A scooter wheel for children has a polypropylene hub, 86 mm across and 23 mm wide at the rim, and needs its tyre, 120,000 a year. Round the middle of the rim stands a 2.5 mm web with 18 holes of 4 mm, on a circle of 92.5 mm, and on the web a ring of 99 to 104 mm diameter, 11 mm wide. The axle rides 60 mm above the floor, under a fork arch 25 mm wide whose round top is 64 mm above the axle; the tyre carries 1,000 N on landing, leans in bends, and is braked by a steel shoe on its tread with up to 400 N of drag, in wet and grit.

Few rubbers bond well to polypropylene, so the tyre has to be locked by the hub's shape. I cast it in polyurethane, which wears well under the shoe and pours at a heat that the hub stands. It fills the space behind the ring and all 18 holes, so the two sides are joined by pegs 4 mm thick.

Drag of 400 N at 60 mm radius is 519 N at the holes' circle. The pegs are held on both sides of the web, so each is sheared at two faces. Over 452 mm2 that is 1.15 MPa in shear.

Outside, it is 120 mm across for the axle's height, and 23 mm wide, which leaves 1 mm a side in the arch. The flanks are flat up to a radius of 50.5 mm. From there a single arc of 11.7 mm radius forms the crown, so the wheel rolls smoothly into a lean. The crown has 8 mm of rubber over the ring.

The model, in CadQuery:

```python
"""Tyre."""

import cadquery as cq

WHEEL_D = 120
WHEEL_W = 23
HUB_R = 43
TYRE_FLAT_R = 50.5
KEY_R, KEY_W, KEY_T, KEY_HOLES = 52, 11, 2.5, 18  # pierced ring that keys the tyre

w = WHEEL_W / 2
half = [
    (TYRE_FLAT_R, w),
    (HUB_R, w),
    (HUB_R + 0.2, KEY_T / 2),
    (KEY_R - KEY_T - 0.1, KEY_T / 2),
    (KEY_R - KEY_T, KEY_W / 2),
    (KEY_R - 0.1, KEY_W / 2),
]
profile = half + [(KEY_R, 0)] + [(x, -z) for x, z in reversed(half)]

tyre = (
    cq.Workplane("XZ")
    .moveTo(*profile[0])
    .polyline(profile[1:], includeCurrent=True)
    .threePointArc((WHEEL_D / 2, 0), (TYRE_FLAT_R, w))
    .close()
    .revolve(360, (0, 0), (0, 1))
)

pegs = (
    cq.Workplane("XY")
    .polarArray((HUB_R + KEY_R - KEY_T) / 2, 0, 360, KEY_HOLES)
    .circle(2)
    .extrude(KEY_T / 2, both=True)
)

result = tyre.union(pegs)
```
